Each year 100,000 left-hand-side propellers are needed for a small swimming toy. Each must give about 0.3 N at 11,000 rpm and 0.8 mN m, at 3 km/h, while turning anticlockwise seen from behind. Its motor can reach 2 mN m. The shaft is plain stainless steel, 1.0 mm across, and ends 8 mm behind the motor's face with a 0.4 mm taper; the fixed housing round it ends at 4 mm. A ring of 19 mm bore surrounds the propeller, and upright guard vanes, their inner faces 2.5 mm off the axis, begin at 8.2 mm. Sand and weed will pass through.

At 183 rev/s a 10 mm pitch runs at 1.8 m/s, about twice the swimming speed, which leaves slip for thrust. Three blades of 15 mm diameter clear the ring by 2 mm, room for sand to pass.

I mould it in PP, which bends under a knock rather than chipping. The blades are 1 mm thick in the middle and 0.35 mm at the edges, and widest, 4.8 mm, at 4.8 mm radius. Their twist follows the pitch and is flattened near the hub.

The shaft has no flat, so the hub holds by friction. It is 3.6 mm across and 3.6 mm long, with a 0.95 mm bore and a lead-in. If only 5 MPa of pressure is left after creep, 0.2 x 5 x π x 1.0 x 2.8 x 0.5 gives 4.4 mN m, twice the motor's peak. The hub starts 0.4 mm behind the housing, and ends flush with the shaft, 0.2 mm ahead of the vanes.

The part in FreeCAD (millimetres):

```python
"""Left propeller."""

import math

import FreeCAD as App
import Part
from FreeCAD import Vector

SIDES = (1, -1)  # a blade's face (aft) and back (fore)
PROP_PITCH, BLADES, BLADE_T, BLADE_EDGE, HUB_D, HUB_Y, HUB_L, BLADE_Y, PROP_BORE = 10, 3, 1, 0.35, 3.6, 4.4, 3.6, 6, 0.95
BLADE = [(1.2, 1.8), (3, 3.6), (4.8, 4.8), (6.2, 4.4), (7.1, 3.2), (7.5, 1.8)]  # radius and width


def along(d, y0, y1, draft=0):
    """A round feature on the motor's axis."""
    foot, axis, height = Vector(0, y0, 0), Vector(0, 1, 0), y1 - y0
    if not draft:
        return Part.makeCylinder(d / 2, height, foot, axis)
    return Part.makeCone(d / 2, d / 2 - height * math.tan(math.radians(draft)), height, foot, axis)


def blade_line(radius, width, hand):
    """The two ends, in x and y, of a blade's middle line at a radius."""
    rise = width / 2 * min(PROP_PITCH / (2 * math.pi * radius), 0.9)
    return (-width / 2, BLADE_Y - hand * rise), (width / 2, BLADE_Y + hand * rise)


def spline(points):
    """A smooth edge through the points."""
    curve = Part.BSplineCurve()
    curve.interpolate(points)
    return curve.toShape()


hand = -1

sections = []
for radius, width in BLADE:
    (x0, y0), (x1, y1) = blade_line(radius, width, hand)
    face, back = [
        [
            Vector(x0, y0 + way * BLADE_EDGE / 2, radius),
            Vector(0, BLADE_Y + way * BLADE_T / 2, radius),
            Vector(x1, y1 + way * BLADE_EDGE / 2, radius),
        ]
        for way in SIDES
    ]
    sections.append(Part.Wire([
        spline(face),
        Part.LineSegment(face[2], back[2]).toShape(),
        spline(back[::-1]),
        Part.LineSegment(back[0], face[0]).toShape(),
    ]))
blade = Part.makeLoft(sections, True, False, False, 8)

screw = along(HUB_D, HUB_Y, HUB_Y + HUB_L)
screw = screw.makeChamfer(0.3, [e for e in screw.Edges if isinstance(e.Curve, Part.Circle)])
screw = screw.fuse([blade.rotated(Vector(0, 0, 0), Vector(0, 1, 0), 360 / BLADES * k) for k in range(BLADES)])
screw = screw.removeSplitter()
screw = screw.cut([along(PROP_BORE, HUB_Y, HUB_Y + HUB_L), along(PROP_BORE + 0.6, HUB_Y, HUB_Y + 0.4, 45)])

result = screw.removeSplitter()
Part.show(result)
```
